Seven leads pass from the brake side of a servo motor to its encoder side, and the opening round them must be filled so that brake dust stays out and the leads don't chafe, at about 100 °C. The opening is 12 mm long and reaches from 38 to 58 mm above the shaft axis. Up to about 50 mm it is a notch in the rear shield, 28 mm wide at its front and about 27 mm at its rear, whose floor rises about 0.5 mm toward the rear; above that it is a duct in the housing, 28 mm wide throughout. In front, the brake's back covers the lowest 3.5 mm at the middle of the opening, and a ledge in the duct covers the top 1.5 mm; behind, the shield's flat face leaves only 27 mm of width open, up to 53 mm above the axis. The leads lie in one row at 48 mm, at x −10.5, −7 and −3.5 (2.2 mm thick), 0 and 3.5 (1.5 mm), and 7.5 and 10.5 (1.3 mm). Connectors are already on the leads, so they can't be threaded through, and 3,000 motors are built a year.

Since the leads can't be threaded, the joint runs through their row and the filler is two halves. I make the halves identical: one turned over about the row's line meets the other, so one two-part mould serves both. Silicone stands the heat and is soft enough to grip.

Each half is 27.6 mm wide, 10 mm high and 12 mm long. In the shield's notch it is free at the front and squeezed toward the rear. In the housing's duct it has 0.2 mm a side when cold; the shield's face stands behind that gap, and at 100 °C the silicone has grown about 0.5 mm more in width than the duct and fills it. Half-round grooves are 0.2 mm smaller in diameter than their leads. At a lead's own diameter the grip isn't sure: a lead that is 0.1 mm thin, as leads may be, would lie loose. In the smaller groove it is still squeezed by 0.1 mm.

Only a 4 mm web in the middle grips the leads. Round it runs a 2 mm rim, with pockets on both faces, so the piece stays soft and moulds evenly. At each end of the joint a 2 mm step stands up on one half of the length and drops on the other, which keeps the lower half from sliding rearward past the upper. The step holds that one way only: the brake's back stops the lower half from sliding forward, and the duct's ledge and the shield's face hold the upper half.

The model, in CadQuery:

```python
"""Lead grommet. One of two halves that close round the leads and fill the notch between brake and shield: they grip the leads and keep the brake's dust from the encoder. Drawn as the lower half: y = 0 is the leads' row, 48 mm above the shaft axis, and z runs rearward from the middle of the length."""

import cadquery as cq

DUCT_INSIDE = 28
REAR_SPIGOT_L = 12
WAY_LOW = 38
PHASE_LEAD_D, BRAKE_LEAD_D, SENSOR_LEAD_D = 2.2, 1.5, 1.3
LEAD_Y, PHASE_X, BRAKE_X, SENSOR_X = 48, (-3.5, -7, -10.5), (0, 3.5), (7.5, 10.5)  # one row, in the joint of the grommet's halves
GROMMET_EASE, GROMMET_WALL, GROMMET_WEB, GROMMET_STEP = 0.2, 2, 4, 2
LEAD_GRIP = 0.2  # comes off each groove's diameter, so that a thin lead is gripped too

width, height = DUCT_INSIDE - 2 * GROMMET_EASE, 2 * (LEAD_Y - WAY_LOW)
pocket = (
    cq.Workplane("XY", origin=(0, 0, GROMMET_WEB / 2))
    .rect(width - 2 * GROMMET_WALL, height - 2 * GROMMET_WALL)
    .extrude(REAR_SPIGOT_L / 2)
    .edges("|Z")
    .fillet(0.5)
    .faces("<Z")
    .edges()
    .fillet(0.45)
)
grommet = (
    cq.Workplane("XY")
    .box(width, height, REAR_SPIGOT_L)
    .edges("|Z")
    .fillet(2.5)
    .cut(pocket)
    .cut(pocket.mirror("XY"))
)
for d, places in ((PHASE_LEAD_D, PHASE_X), (BRAKE_LEAD_D, BRAKE_X), (SENSOR_LEAD_D, SENSOR_X)):
    leads = (
        cq.Workplane("XY")
        .pushPoints([(x, 0) for x in places])
        .circle((d - LEAD_GRIP) / 2)
        .extrude(REAR_SPIGOT_L, both=True)
    )
    grommet = grommet.cut(leads)
grommet = grommet.cut(
    cq.Workplane("XY").box(2 * width, height, 2 * REAR_SPIGOT_L, centered=(True, False, True))
)

# a step in the joint keeps the lower half from sliding rearward past the upper
step_x = (width - GROMMET_WALL) / 2
step = (
    cq.Workplane("XY")
    .pushPoints([(-step_x, 0), (step_x, 0)])
    .box(GROMMET_WALL, GROMMET_STEP, REAR_SPIGOT_L / 2, centered=(True, False, False))
)
grommet = grommet.union(step.translate((0, 0, -REAR_SPIGOT_L / 2))).cut(step.translate((0, -GROMMET_STEP, 0)))

result = grommet
```
